At the top of a steel column, a 3.5 m arm swings up and down on a 40 mm pin, and this part is the column's half of that hinge. It sits in two steel cheeks whose outer faces are 66 mm apart and which can be cut to suit it; a rolled cover plate surrounds the pivot at a radius of 66 mm. The arm's fork is 80 mm wide inside. Each side of the fork needs 2 mm of shims, 0.5 mm of play and a bronze bush's 2 mm flange. The two bushes are 32 mm long and 46 mm outside, with flanges of 64 mm, and grease reaches them through the pin between their inner ends. The pin's force peaks at 24 kN. Both bushes must line up, although the cheeks are welded. Sixty are made a year.

One sleeve through both cheeks keeps the bushes in line better than two separate rings. Its length follows from the fork: 80 − 2 × 4.5 = 71 mm. It stands 2.5 mm proud of each cheek, so the bush flanges run on the sleeve and not on the welds.

The outside is 70 mm, which gives the 64 mm flanges a full seat inside the 1 mm chamfer. The wall round the 46 mm bore is 12 mm, stiff enough to be welded in and bored afterwards. It is turned from S355 hollow bar, which welds well to the cheeks. The bore is finished only after welding, in one pass, so that distortion doesn't tilt a bush.

With 32 mm of bush at each end, 7 mm remain between them as a grease chamber. At 24 kN the bushes see 24,000 / (2 × 32 × 40) = 9.4 MPa.

CAD program (OpenSCAD, mm):

```openscad
// Column boss.

$fn = 96;

SIDE_GAP = 0.5;
PIVOT_D = 40;
BOSS_D = 70;
BUSH_D = 46;
BUSH_FLANGE_T = 2;
PIVOT_SHIM = [PIVOT_D, 50, 2];  // bore, outside, thickness; DIN 988
PIVOT_SIDE = PIVOT_SHIM[2] + SIDE_GAP + BUSH_FLANGE_T;
BOOM = [80, 120, 5];

COLUMN_BOSS_L = BOOM[0] - 2 * PIVOT_SIDE;

// A tube about z, centred on the origin, with 1 mm chamfers on all its edges.
module column_boss(length) {
    r = BOSS_D / 2;
    bore = BUSH_D / 2;
    half = length / 2;

    rotate_extrude()
        polygon([
            [bore, 1 - half],
            [bore + 1, -half],
            [r - 1, -half],
            [r, 1 - half],
            [r, half - 1],
            [r - 1, half],
            [bore + 1, half],
            [bore, half - 1]
        ]);
}

column_boss(COLUMN_BOSS_L);
```
